We need the piece that carries the moving lining of a hand-operated disc brake. A brake screw presses it towards the disc, and it must stand still while the screw turns behind it.

The screw's foot is a flat ring 15 mm across. In its middle is a socket of 8.5 mm bore, 10 mm deep, with a 0.5 mm chamfer at the mouth. From its bottom a 5 mm hole runs on through the screw; the crank's fixing screw closes the far end, after the piece is in. The lining is 30 mm across and 4.8 mm thick and is glued on. Between the disc and the jaw that holds the screw there are 10 mm, and the lining opens by up to 0.7 mm.

The screw pushes with 2.2 kN. When it is backed off, the piece must follow it and must not drop out, whichever way up the brake is mounted. Expect dust and some grease. We use 300 a year.

The shoe has to pass 2.2 kN from a turning screw to a still lining, and hang on the screw when the brake opens. It is round throughout, so it is turned from 42CrMo4 bar and zinc plated.

The disc is 30 mm across to back the whole lining. It is 4 mm thick: with 4.8 mm of lining and 0.7 mm of opening that makes 9.5 of the 10 mm available. The screw's foot bears on its greased back over a ring from 9.5 to 15 mm, about 106 mm², so the pressure is 21 MPa.

A stem of 8.4 mm, 9 mm long, centres it in the socket with 0.1 mm of play and ends 1 mm short of the bottom, so the thrust stays on the ring. A groove 2 mm wide with a 6 mm root takes a 6 × 1.5 O-ring. The socket squeezes the cord from 1.5 to 1.25 mm, which holds the shoe by friction and still lets the screw turn. As the stem goes in, the air ahead of the O-ring leaves through the hole in the screw, so it can't push the shoe out again.

CAD program (CadQuery, mm):

```python
"""Brake shoe."""

import cadquery as cq

PAD_D = 30
SHOE_T, SHOE_STEM, SHOE_ORING = 4, (8.4, 9), (6, 1.5)  # the shoe stands still while the screw turns on its greased back

SHOE_RING_Z = SHOE_STEM[1] - 3


def make_brake_shoe():
    """Carries the moving pad; an O-ring on its stem keeps it in the screw."""
    (d, length), root = SHOE_STEM, SHOE_ORING[0]
    shoe = (
        cq.Workplane("XY", origin=(0, 0, -SHOE_T))
        .circle(PAD_D / 2)
        .extrude(SHOE_T)
        .edges("%CIRCLE")
        .chamfer(0.3)
    )
    stem = cq.Workplane("XY").circle(d / 2).extrude(length).faces(">Z").edges().chamfer(0.5)
    groove = (
        cq.Workplane("XY", origin=(0, 0, SHOE_RING_Z - 1))
        .circle(d)
        .circle(root / 2)
        .extrude(2)
    )
    return shoe.union(stem).cut(groove)


result = make_brake_shoe()
```
